- Carries the inner end of a cylinder's rod pin on a clamping jaw; an outer plate, 82 mm away, carries the other end.
- Datum: x forward of the jaw's hinge, z up from the floor.
- Hinge at (0, 668): a shared 50 mm sleeve passes through.
- Rod pin at (−138, 614): the 38 mm spigot of a boss passes through.
- Jaw's rear cross tube: 60 mm square on its corner, corner radius 12, centre (53, 783). It runs on past this piece.
- Nothing forward of that tube needs this piece.
- Load: 19.6 kN at the rod pin, 146 mm from the hinge, and up to 28.5 kN at the sleeve.
- Sits at the top of the rake, out of the digging.
- 1,000 a year, outdoors.

This plate doesn't dig, so it needs no wear steel. Halfway between rod pin and hinge the moment is 19.6 kN × 73 mm = 1.4 kNm on a section about 127 mm deep, roughly 50 MPa. Laser-cut S355, 10 mm thick, is ample and welds without preheating.

The cross tube has to run through, so the plate has a slot for it, open to the upper front. The tube lies in the slot and is welded on three faces. The plate ends flush with the tube's fourth face, because nothing beyond it carries load; the two end corners are rounded to 8 mm.

The holes for sleeve and spigot are 51 and 39 mm, 1 mm over their parts, with the play above, so that a jig can set both before welding. Radius 45 round the rod pin leaves about 25 mm of plate outside the spigot hole.

The part in FreeCAD (millimetres):

```python
"""Cheek. Shaped like the tail of the arm, the outer plate, and ending flush with the rear tube, which lies in its slot.

Drawn flat: x is forward of the hinge, y is up from the floor (the brief's z), and z runs through the thickness from its middle.
"""

from math import cos, radians, sin
import FreeCAD as App
import Part
from FreeCAD import Vector

PLATE = 10
FIT_UP = 1  # a seat is this much larger than its tube, which lies against one side; the weld fills the rest
HINGE = Vector(0, 668, 0)
ROD_PIN = Vector(-138, 614, 0)
SLEEVE_D = 50
SPIGOT_D = 38
TUBE = 60
TUBE_TURN = 45
SEAT_R = 11.5
TAIL_R, TAIL_ARC = 45, (146, 300)
ARM_CROWN, ARM_POINT = Vector(372, 926, 0), [Vector(680, 850, 0), Vector(675, 839, 0)]
ARM_THROAT = [Vector(389, 840, 0), Vector(53, 696, 0), Vector(43, 683, 0)]
HUB_R, HUB_ARC = 38, (0, 245)  # round the sleeve
REAR_TUBE = Vector(53, 783, 0)
CHEEK_R = 8


def polar(centre, radius, angle):
    return centre + Vector(radius * cos(radians(angle)), radius * sin(radians(angle)), 0)


def tube_placement(point):
    """A placement flat on the plate, with x along the tube's slot."""
    return App.Placement(point, App.Rotation(Vector(0, 0, 1), TUBE_TURN))


def upright_edges(shape):
    """The edges that run through the thickness."""
    return [e for e in shape.Edges if e.BoundBox.ZLength > PLATE / 2]


def bore(centre, diameter):
    return Part.makeCylinder(diameter / 2, 2 * PLATE, centre - Vector(0, 0, PLATE))


tail = [polar(ROD_PIN, TAIL_R, a) for a in (TAIL_ARC[1], sum(TAIL_ARC) / 2, TAIL_ARC[0])]
hub = [polar(HINGE, HUB_R, a) for a in (HUB_ARC[0], 270, HUB_ARC[1])]

outline = Part.Wire([
    Part.Arc(*tail).toShape(),
    Part.Arc(tail[2], ARM_CROWN, ARM_POINT[0]).toShape(),
    Part.LineSegment(ARM_POINT[0], ARM_POINT[1]).toShape(),
    Part.Arc(ARM_POINT[1], ARM_THROAT[0], ARM_THROAT[1]).toShape(),
    Part.Arc(ARM_THROAT[1], ARM_THROAT[2], hub[0]).toShape(),
    Part.Arc(*hub).toShape(),
    Part.LineSegment(hub[2], tail[0]).toShape(),
])
arm = Part.Face(outline).translated(Vector(0, 0, -PLATE / 2)).extrude(Vector(0, 0, PLATE))
hub_edge = min(upright_edges(arm), key=lambda e: e.CenterOfMass.distanceToPoint(hub[-1]))
arm = arm.makeFillet(PLATE, [hub_edge])

# The play in the round seats lies above the piece.
arm = arm.cut(bore(polar(HINGE, FIT_UP / 2, 90), SLEEVE_D + FIT_UP))
arm = arm.cut(bore(polar(ROD_PIN, FIT_UP / 2, 90), SPIGOT_D + FIT_UP))

# Everything in front of the rear tube goes.
end = polar(REAR_TUBE, TUBE / 2, TUBE_TURN)
front = Part.makeBox(1000, 2000, 2 * PLATE, Vector(0, -1000, -PLATE))
front.Placement = tube_placement(end)
cheek = arm.cut(front)
along = polar(Vector(0, 0, 0), 1, TUBE_TURN)
end_edges = [e for e in upright_edges(cheek) if abs((e.CenterOfMass - end).dot(along)) < 0.01]
cheek = cheek.makeFillet(CHEEK_R, end_edges)

# The tube bears on two faces; the play lies in front of it.
seat_centre = REAR_TUBE + Vector(FIT_UP * cos(radians(TUBE_TURN)), 0, 0)
seat_length, seat_width = 1.5 * TUBE + FIT_UP, TUBE + FIT_UP
seat = Part.makeBox(seat_length, seat_width, 2 * PLATE, Vector(-seat_length / 2, -seat_width / 2, -PLATE))
seat = seat.makeFillet(SEAT_R, upright_edges(seat))
seat.Placement = tube_placement(polar(seat_centre, TUBE / 4, TUBE_TURN))

result = cheek.cut(seat)
Part.show(result)
```
